Under a belt conveyor, fingers could be drawn in where the returning belt meets a support roller. Design the guard that prevents this on both sides of the roller. It carries nothing but itself and an occasional knock.

Dimensions are from the roller's axis and middle:

- Roller: 25 mm in diameter, 145 mm long. The belt's lower face is 12.5 mm above the axis.
- At each end a plastic clip has a flat face 74 mm from the middle. Two pegs, 3.8 mm thick and 6 mm long, point inward from it, 18.5 mm to either side of the axis and level with it.
- For a belt change one clip is removed, and the guard must then slide out endways. It passes an opening in the frame 52 mm wide, open below, with its top 13.3 mm above the axis.

We build 4,000 a year for dry workshops.

Both the trough and its mountings can be drawn along the roller, so one 6063-T6 extrusion makes the whole guard. 4,000 lengths use about 590 m a year.

The trough has a 1.5 mm wall and clears the roller by 2 mm. Its lips rise 9 mm above the axis and leave 3.5 mm under the belt, too little for a finger. They also pass 4.3 mm below the top of the frame's opening.

A 4 mm port on each flank takes the pegs. Each port is open outward by 2 mm: the section then has no closed hollow, so the die needs no mandrel, and a 3.8 mm peg still can't slip out sideways. With the ports the guard is under 44 mm wide and fits the 52 mm opening.

At 146.8 mm long it has 0.6 mm of play at each end, and at least 4.8 mm of every peg stays engaged. No screws are needed. It is sawn, tumbled and anodised.

The model, in build123d:

```python
"""Roller guard, from the roller's axis and middle; y is up and z runs along the roller."""

from build123d import *

EAST = (1, 0, 0)
NORTH = (0, 1, 0)
UP = (0, 0, 1)
DIE_R = 0.5  # corners of extrusions
FRAME_X = 81
PAD_STOCK = 0.5
SIDE_X = FRAME_X + PAD_STOCK
BRACKET_WEB = (2, 6.5)
ROLLER_D = 25
ROLLER_FLOAT = 0.6  # the guard's play at each end, for the scatter of the frame's extruded width
CLIP_OFF = 6
CLIP_T = 3.5
CLIP_CROWN = 9
TROUGH_R, TROUGH_WALL = ROLLER_D / 2 + 2, 1.5  # the roller's guard
PEG_Y = 18.5
PORT_D = 4
PORT_MOUTH = 2
TROUGH_L = 2 * (SIDE_X + BRACKET_WEB[0] - CLIP_OFF - CLIP_T - ROLLER_FLOAT)


def prism(sketch, axis, start, end, mode=Mode.ADD, taper=0.0):
    """Extrudes a sketch, drawn in the other two coordinates in their order, along the axis."""
    plane, way = {"X": (Plane.YZ, EAST), "Y": (Plane.XZ, NORTH), "Z": (Plane.XY, UP)}[axis]
    way = Vector(way)
    extrude(Pos(way * start) * (plane * sketch), abs(end - start), way if end > start else -way, taper=taper, mode=mode)


def slot(a, b, w):
    """A round-ended slot between the centres a and b."""
    with BuildSketch() as sketch:
        SlotCenterPoint((Vector(a) + Vector(b)) / 2, Vector(b), w)
    return sketch.sketch


def roller_guard_section():
    """A trough round the roller whose lips shut both nips; the clips' pegs enter the open ports on its flanks."""
    with BuildSketch() as sketch:
        add(slot((0, 0), (0, TROUGH_R), 2 * (TROUGH_R + TROUGH_WALL)))
        with PolarLocations(PEG_Y, 2):
            Circle(PORT_D / 2 + TROUGH_WALL)
            Circle(PORT_D / 2, mode=Mode.SUBTRACT)
            Rectangle(PORT_D, PORT_MOUTH, align=(Align.MIN, Align.CENTER), mode=Mode.SUBTRACT)
        add(slot((0, 0), (0, TROUGH_R), 2 * TROUGH_R), mode=Mode.SUBTRACT)
        split(bisect_by=Plane.ZX.offset(CLIP_CROWN), keep=Keep.BOTTOM)
        fillet([v for v in sketch.vertices() if 0.001 < abs(v.Y) < TROUGH_R - 1], DIE_R)
    return sketch.sketch


with BuildPart() as piece:
    prism(roller_guard_section(), "Z", -TROUGH_L / 2, TROUGH_L / 2)

result = piece.part
```
